- Carries one nose pad of a pair of eyeglasses from the back of the rim.
- Datum: centre of the pad's screw; x away from the nose, y rearward, z up.
- Rim: steel wire 1 mm wide seen from behind. The middle of the joint is at (-2.2, -4.7, 1.6). The surface faces rearward, and the wire runs nearly upright there, in a curve of 27.5 mm radius.
- Pad box: a bought steel box, welded on. The weld sits on its top face at (-0.5, 0.3, 1.5), and that face points along (-0.31, 0.20, 0.93).
- Load: half the weight of the glasses on a sloping nose, 0.4 N at (-3.0, 1.9, -1.4) along (0.78, -0.50, 0.37).
- An optician must be able to move the pad with pliers, and it must then stay put in wear.
- Sweat and skin contact.
- 50,000 a year, plus 50,000 mirrored.

Rim and box are only about 5 mm apart. A straight link would be short and hard to adjust, so I use a goose neck: up from the rim, back over, and down into the top of the box. The extra length gives the pliers something to bend.

Round 304 stainless wire of 1 mm resists sweat and takes a new set without cracking. The load acts about 6 mm from the foot, so the stress is 0.4 × 6.2 / (π × 1³ / 32) = 25 MPa. That is far below yield, and the arm keeps the shape it is given.

The foot runs along the back of the rim before the first bend, which gives the solder a line to hold instead of a point. The other end meets the box's top face squarely, for the weld.

A CNC wire bender makes it in one pass. All bends share a 1.1 mm radius on the centreline, 0.6 mm inside, with short straights between them.

The part in CadQuery (millimetres):

```python
"""Left pad arm."""

from math import cos, radians, sin
import cadquery as cq

LENS_CENTRE, LENS_WRAP, LENS_TILT = (35.1, 0.7, -9.5), 4, 8
LENS_R = 130
OUTLINE_RADII, OUTLINE_STEP = (16, 36.5, 16, 27.5, 25, 27.5), 60
OUTLINE_START, OUTLINE_ANGLE = (26.3, 5.9), 3
RIM_DEPTH = 2
RIM_CANT = 11    # against the sphere, so that the groove lies square to the lens's axis
PAD_PIVOT, PAD_SPLAY, PAD_LEAN = (11.4, 6.9, -9.2), 33, 22
BOX_H = 3.2
ARM_D, ARM_R, ARM_SEAT_ANGLE, ARM_FOOT = 1, 1.1, 186, 4.4
ARM_NECK, ARM_STEM = [(10, 5.1, -5.6), (13.2, 5.4, -3)], 5.2    # corners of the goose neck
LENS = cq.Location(LENS_CENTRE, (1, 0, 0), LENS_TILT) * cq.Location((0, 0, 0), (0, 0, 1), LENS_WRAP)
PAD = cq.Location(PAD_PIVOT, (0, 0, 1), -PAD_SPLAY) * cq.Location((0, 0, 0), (0, 1, 0), -PAD_LEAN)
SPHERE_CENTRE = cq.Vector(0, LENS_R, 0)
JOINTS = [OUTLINE_ANGLE + OUTLINE_STEP * k for k in range(len(OUTLINE_RADII) + 1)]


def on_sphere(p):
    """The point p = x + iz of the flat outline, laid on the lens's sphere; arcs stay arcs."""
    k = 1 / (1 + abs(p) ** 2 / (2 * LENS_R) ** 2)
    return cq.Vector(k * p.real, 2 * LENS_R * (1 - k), k * p.imag)


def on_rim(angle):
    """A place on the floor of the groove, in the middle of the wire: x outward, y rearward, z along the wire."""
    angle = OUTLINE_ANGLE + (angle - OUTLINE_ANGLE) % 360
    turns = [radians(min(joint, angle)) for joint in JOINTS]
    ways = [complex(cos(turn), sin(turn)) for turn in turns]
    p = complex(*OUTLINE_START) + sum(r * (b - a) for r, a, b in zip(OUTLINE_RADII, ways, ways[1:]))
    out = on_sphere(p + ways[-1] / 1000) - on_sphere(p - ways[-1] / 1000)
    plane = cq.Plane(on_sphere(p), out, out.cross(SPHERE_CENTRE - on_sphere(p)))
    return cq.Location(plane) * cq.Location((0, 0, 0), (0, 0, 1), -RIM_CANT)


def along(place, z):
    """The point at height z on the z axis of a place."""
    return cq.Vector((place * cq.Location((0, 0, z))).toTuple()[0])


def arm_path():
    """From the foot on the back of the rim, over the goose neck, down to the box."""
    foot = LENS * on_rim(ARM_SEAT_ANGLE) * cq.Location((0, (RIM_DEPTH + ARM_D) / 2, 0))
    points = [*(along(foot, s * ARM_FOOT / 2) for s in (1, -1)), *map(cq.Vector, ARM_NECK),
              *(along(PAD, z) for z in (ARM_STEM, BOX_H / 2))]
    return cq.Wire.makePolygon([p - cq.Vector(PAD_PIVOT) for p in points]).fillet(ARM_R)


def make_left_pad_arm():
    path = arm_path()
    start = cq.Plane(origin=path.startPoint(), normal=path.tangentAt(0))
    return cq.Workplane(start).circle(ARM_D / 2).sweep(path)


result = make_left_pad_arm()
```
